This cover closes the right flank of a golf trolley, over the opening through which the wheel drive is fitted and beside the foot of the folding mast.

Sizes are from the rear axle's line and outward from the trolley's middle plane.

- The housing's side face is 101 mm out. Its opening lies within 45 mm of the axle.
- The mast's hub, 34 mm across, turns 20 mm forward of and 64.5 mm above the axle. Its screw heads reach 101 mm out.
- The drive's casing is 65 mm across up to 130 mm out, then a nose, tapering from 37.6 to 35 mm across, runs on to 194 mm.
- Two posts stand 23.5 mm before and behind the axle. Their tops are 184 mm out, with 2.8 mm holes.
- The wheel's turning parts begin 196.5 mm out.
- It meets shoes, wet grass, sun and hosing.
- 20,000 a year.

The cover has to reach from a broad flat flank to two small posts 83 mm further out, so it is a flared shell. PC-ABS takes knocks and moulds with a good face. It must be a black, UV-stabilised grade, as plain PC-ABS fades and turns brittle in the sun.

Its rim starts 102.6 mm out, 1.6 mm off the housing, and is about 157 x 162 mm, which covers both the opening and the mast's hub. From there it narrows to a circle of 46 mm radius at 140 mm, and of 32 mm at 186.5 mm. Each section is smaller than the one before, so the tool opens along the axle without slides.

The walls are about 2.4 to 3 mm. The end face is 2.5 mm thick and rests on the posts. It has two 3.9 mm screw holes, and a 36 mm hole that leaves about 0.3 mm round the nose, which is 35.4 mm across there. The screw heads still clear the wheel's turning parts.

The model, in CadQuery:

```python
"""Right side cover, in its place on the trolley: x = 0 is the middle plane, and outward is -x; y runs aft from the rear axle, and z up from the ground, with the axle at z = 139.5."""

import math
import cadquery as cq

AXLE_Z = 139.5
CLEAR = {3.5: 3.9}
BELL_POSTS, BELL_POST_TOP = [(-23.5, 0), (23.5, 0)], 184
SIDE_COVER = [(-73, 84, 14), (-73, 234, 30), (-20, 234, 10), (50, 232, 30), (82, 190, 30), (85, 125, 30), (58, 72, 20), (-20, 72, 10)]
SIDE_COVER_X = (102.6, 108, 140, 186.5)
OUTWARD = cq.Vector(1, 0, 0)


def ring(r):
    """An octagon about the axle, rounded almost to a circle."""
    corner = r / math.cos(math.pi / 8)
    angles = [math.radians(200 - 45 * k) for k in range(8)]
    return [(corner * math.cos(a), AXLE_Z + corner * math.sin(a), r) for a in angles]


def path(x, points, inset=0):
    """The straights (two points) and arcs (three, and the centre) of a clockwise outline at x, moved inward by inset."""
    tips, n = [cq.Vector(x, y, z) for y, z, _ in points], len(points)
    sides = [tips[(k + 1) % n] - tips[k] for k in range(n)]
    ways = [side.normalized() for side in sides]
    bends = [ways[k - 1].getAngle(ways[k]) for k in range(n)]
    legs = [p[2] * math.tan(b / 2) for p, b in zip(points, bends)]
    room = [min(1, 0.98 * sides[k].Length / (legs[k] + legs[(k + 1) % n])) for k in range(n)]
    arcs = []
    for k in range(n):
        a, b = ways[k - 1].cross(OUTWARD), ways[k].cross(OUTWARD)
        tip = tips[k] + (a + b) * (inset / (1 + a.dot(b)))
        r = points[k][2] * min(room[k - 1], room[k]) - inset
        leg = r * math.tan(bends[k] / 2)
        start, end = tip - ways[k - 1] * leg, tip + ways[k] * leg
        centre = start + a * r
        arcs.append((start, centre + (tip - centre).normalized() * r, end, centre))
    parts = []
    for k, arc in enumerate(arcs):
        parts += [arc, (arc[2], arcs[(k + 1) % n][0])]
    return parts


def edge_of(part):
    return cq.Edge.makeLine(*part) if len(part) == 2 else cq.Edge.makeThreePointArc(*part[:3])


def polygon_face(*points):
    return cq.Face.makeFromWires(cq.Wire.makePolygon(points, close=True))


def side_face(a, b):
    """The ruled face between two matching parts of neighbouring sections."""
    if len(a) == 2:
        normal = (a[1] - a[0]).cross(b[0] - a[0]).normalized()
        if abs(normal.dot(b[1] - a[0])) < 1e-7:
            return polygon_face(a[0], a[1], b[1], b[0])
    elif (b[3] - a[3]).cross(OUTWARD).Length < 1e-7:
        start, middle, _, centre = a
        spin = (start - centre).cross(middle - centre).normalized()
        angle = 2 * math.degrees((start - centre).getAngle(middle - centre))
        wedge = cq.Solid.revolve(polygon_face(start, b[0], b[3], centre), angle, centre, centre + spin)
        return cq.Workplane(obj=wedge).faces("%CONE").val()
    return cq.Face.makeRuledSurface(edge_of(a), edge_of(b))


def lofted(*sections):
    """A ruled loft through sections (x, outline, inset); planes and cones stay true planes and cones."""
    rings = [path(*section) for section in sections]
    faces = [cq.Face.makeFromWires(cq.Wire.assembleEdges([edge_of(part) for part in r])) for r in (rings[0], rings[-1])]
    for low, high in zip(rings, rings[1:]):
        faces += [side_face(a, b) for a, b in zip(low, high)]
    return cq.Workplane(obj=cq.Solid.makeSolid(cq.Shell.makeShell(faces)))


def make_side_cover():
    """The left cover, outward along +x, which flares out over the drive's casing; the right one is its mirror image."""
    rim, edge, waist, end = SIDE_COVER_X
    cover = lofted((rim, SIDE_COVER, 0), (edge, SIDE_COVER, 1), (waist, ring(46), 0), (end, ring(32), 0))
    hollow = lofted((rim - 1, SIDE_COVER, 2.3), (edge - 2.2, SIDE_COVER, 3), (waist - 2, ring(46), 2.2), (BELL_POST_TOP, ring(32), 2))
    bore = cq.Workplane("YZ", origin=(waist, 0, AXLE_Z)).circle(36 / 2).extrude(end - waist)
    screws = (
        cq.Workplane("YZ", origin=(BELL_POST_TOP - 1, 0, AXLE_Z))
        .pushPoints(BELL_POSTS)
        .circle(CLEAR[3.5] / 2)
        .extrude(end - BELL_POST_TOP + 1)
    )
    return cover.cut(hollow).cut(bore).cut(screws)


result = make_side_cover().mirror("YZ")
```
